- A table knife that folds into a pocket cutlery handle, edge inward.
- Datum, folded: pivot, a 2.5 mm rivet; y toward the tail, x toward the spine. It swings out 180° by the belly.
- Layer 1.6 mm high between two flat plates.
- The spring closes the spine side: a pad at x = 3.7 for y = -4.5 to 4.5, then an edge at x = 7 from y = 9 to 33, slanting to x = 14.5 at y = 63; the corner at y = 33 is rounded to a 70 mm radius. At the tail it closes the layer beyond a line from (11.5, 87) to (-20, 90.5).
- The pad can lift 2 mm. Its end at y = -4.5 is the open stop.
- The plates' belly edge is cut back to x = 3 from y = 58 to 77, so fingers can reach the blade.
- 30 N anywhere on the edge; reach at least 70 mm past y = -7.
- The folded edge must stay 0.5 mm off the spring.
- Used on food, then rinsed. 100,000 a year.

An edge that lasts needs a steel that hardens, and rinsing needs a stainless one: 420, at 53 HRC. The blade is pierced and blanked from 1.5 mm strip, hardened, then ground, so the heat can't spoil a thin edge.

The tang's flats are 3.7 mm from the pivot. Its shoulder meets the end of the spring and takes the cutting force. At the point, 86 mm out, 30 N becomes 30 x 86 / 5 = 520 N at the shoulder, or about 150 MPa over 2.3 x 1.5 mm.

A kick near the tang lands on the spring at x = 7 and keeps the edge 2.1 mm clear. Behind it a choil lets the bevel run out. The edge is about 60 mm long, ground at 7° a side to 0.3 mm and honed at 20° a side.

The blade widens toward the tip, so its back stands out where the plates are cut away. A nail nick there, 0.45 mm deep, gives a second hold. The point reaches 79 mm past the handle.

The model, in FreeCAD:

```python
"""Knife."""

import FreeCAD as App
import Part
from FreeCAD import Vector
from math import radians, sin, tan

TOOL_T = 1.5
PIVOT = (0, 0)
HOLE_D = 2.6
FLAT, HEEL, SHOULDER, BACK, CAM_R = 3.7, 5, 4.5, 7.3, 1.5
STOP_PLAY = 0.08  # between a shoulder and the spring's tip, so that the pad seats first
SPRING_X = 7
KICK = [(FLAT, 9, 5), (SPRING_X, 15.5, 0.8), (SPRING_X, 17.5, 0.8), (4.2, 18.5, 1)]
EDGE = [(4.2, 26, 0), (11, 68, 42), (-3, 86, 0)]
KNIFE_BACK = [(-11.5, 75, 30), (-13, 62, 8), (-4.5, 45, 45), (-6.5, 22, 20)]
BEVELS = [(7, 0.3), (20, 0.02)]  # ground, then honed: degrees a side, and the thickness left at the edge
NICK_R, NICK_W, NICK_DEPTH = 30, 2, 0.45
KNIFE_NICK = (-10, 65)


def arc_points(before, corner, after):
    """Where the rounding of a corner starts, its middle, and where it ends."""
    p = Vector(*corner[:2], 0)
    radius = corner[2]
    back = (Vector(*before[:2], 0) - p).normalize()
    ahead = (Vector(*after[:2], 0) - p).normalize()
    half = back.getAngle(ahead) / 2
    length = radius / tan(half)
    middle = p + (back + ahead).normalize() * (radius / sin(half) - radius)
    return p + back * length, middle, p + ahead * length


def outline(corners):
    """A closed wire from corners, each rounded to its radius."""
    count = len(corners)
    arcs = [arc_points(corners[i - 1], corners[i], corners[(i + 1) % count]) for i in range(count)]
    edges = []
    last = arcs[-1][2]
    for corner, (start, middle, end) in zip(corners, arcs):
        edges.append(Part.LineSegment(last, start).toShape())
        if corner[2] > 0:
            edges.append(Part.Arc(start, middle, end).toShape())
        last = end
    return Part.Wire(edges)


def tang():
    """A tool's root: stop shoulder, the flat that the spring holds open, cam, and the flat that it holds shut."""
    stop = SHOULDER + STOP_PLAY
    return [(-BACK, stop, 0.8), (-FLAT, stop, 0.3), (-FLAT, -HEEL, CAM_R), (FLAT, -HEEL, CAM_R)]


def nick(x, y, z):
    """The wheel that cuts a nail nick, with its axis at y, z and its near side at x."""
    return Part.makeCylinder(NICK_R, NICK_W, Vector(x, y, z), Vector(1, 0, 0))


def knife_outline():
    return outline(tang() + KICK + EDGE + KNIFE_BACK)


def cutting_edge():
    """From the choil to where the bevel runs out beyond the point."""
    choil, belly, point = EDGE
    start, middle, end = arc_points(choil, belly, point)
    beyond = Vector(point[0] + (point[0] - belly[0]) / 2, point[1] + (point[1] - belly[1]) / 2, 0)
    return Part.Wire([
        Part.LineSegment(Vector(*choil[:2], 0), start).toShape(),
        Part.Arc(start, middle, end).toShape(),
        Part.LineSegment(end, beyond).toShape(),
    ])


path = cutting_edge()
choil = Vector(*EDGE[0][:2], 0)
along = (Vector(*EDGE[1][:2], 0) - choil).normalize()
inward = Vector(-along.y, along.x, 0)

knife = Part.Face(knife_outline()).extrude(Vector(0, 0, TOOL_T))
knife = knife.cut(Part.makeCylinder(HOLE_D / 2, TOOL_T, Vector(*PIVOT, 0)))
for angle, land in BEVELS:
    width = TOOL_T / tan(radians(angle))
    for side in (1, -1):
        origin = choil + Vector(0, 0, (TOOL_T + side * land) / 2)
        corners = [(-width / 4, -side * TOOL_T / 4), (width, side * TOOL_T), (-width / 4, side * TOOL_T)]
        points = [origin + inward * u + Vector(0, 0, v) for u, v in corners]
        profile = Part.makePolygon(points + points[:1])
        bevel = path.makePipeShell([profile], True, False)
        knife = knife.cut(bevel)
knife = knife.cut(nick(*KNIFE_NICK, NICK_DEPTH - NICK_R))

result = knife.removeSplitter()
Part.show(result)
```
